Eighteen of these are needed a year, three for each submarine. Each one joins a thruster to the frame: the thruster's housing is a 100 mm cylinder that lies against the part and is held by two M6 U-bolts, 90 mm apart along its axis, with legs 106 mm apart. Behind the part's centre stands a 50 mm square tube of 316 stainless steel, either end-on or along its side. The propeller pushes up to 850 N either way along the housing's axis, 50 mm off the mounting face, under sea water.

The thrust acts beside the plate and tries to rock it: 850 N × 54 mm to the plate's middle is 46 N m. The U-bolts, 90 mm apart, turn that into a pull of about 510 N at one of them. Between the tube's face and the bolt line the plate overhangs by 20 mm, so 8 mm thickness, counted over only the tube's 50 mm width, sees 510 × 20 / 533 = 19 MPa.

The material is 316, to match the tube it is welded to. A plain laser-cut rectangle of 136 × 120 mm leaves 15 mm from each hole's centre to the edges, and its corners are rounded by 10 mm.

The four holes are 6.6 mm, so a bent U-bolt's legs find them without force. They lie outside the tube, where a spanner reaches the nuts.

The part in FreeCAD (millimetres):

```python
"""Thruster plate."""

import FreeCAD as App
import Part
from FreeCAD import Vector


def grid(xs, ys):
    return [(x, y) for x in xs for y in ys]


CLEAR = {3: 3.4, 4: 4.5, 5: 5.5, 6: 6.6, 8: 9, 10: 11, 12: 13.5, 16: 17.5}
SIDES = (-1, 1)  # the two sides of the plate's centre, across the housing or along it
BODY_D = 100
CLAMP_PITCH = 90
CLAMP_D = 6
PLATE_T = 8

PLATE_HALF, CLAMP_HOLES = CLAMP_PITCH / 2 + 15, grid([s * (BODY_D + CLAMP_D) / 2 for s in SIDES], [s * CLAMP_PITCH / 2 for s in SIDES])


def make_thruster_plate():
    plate = Part.makeBox(2 * 68, 2 * PLATE_HALF, PLATE_T, Vector(-68, -PLATE_HALF, 0))
    corners = [e for e in plate.Edges if e.BoundBox.ZLength > PLATE_T / 2]
    plate = plate.makeFillet(10, corners)
    holes = [Part.makeCylinder(CLEAR[CLAMP_D] / 2, PLATE_T + 2, Vector(x, y, -1)) for x, y in CLAMP_HOLES]
    return plate.cut(holes)


result = make_thruster_plate()
Part.show(result)
```
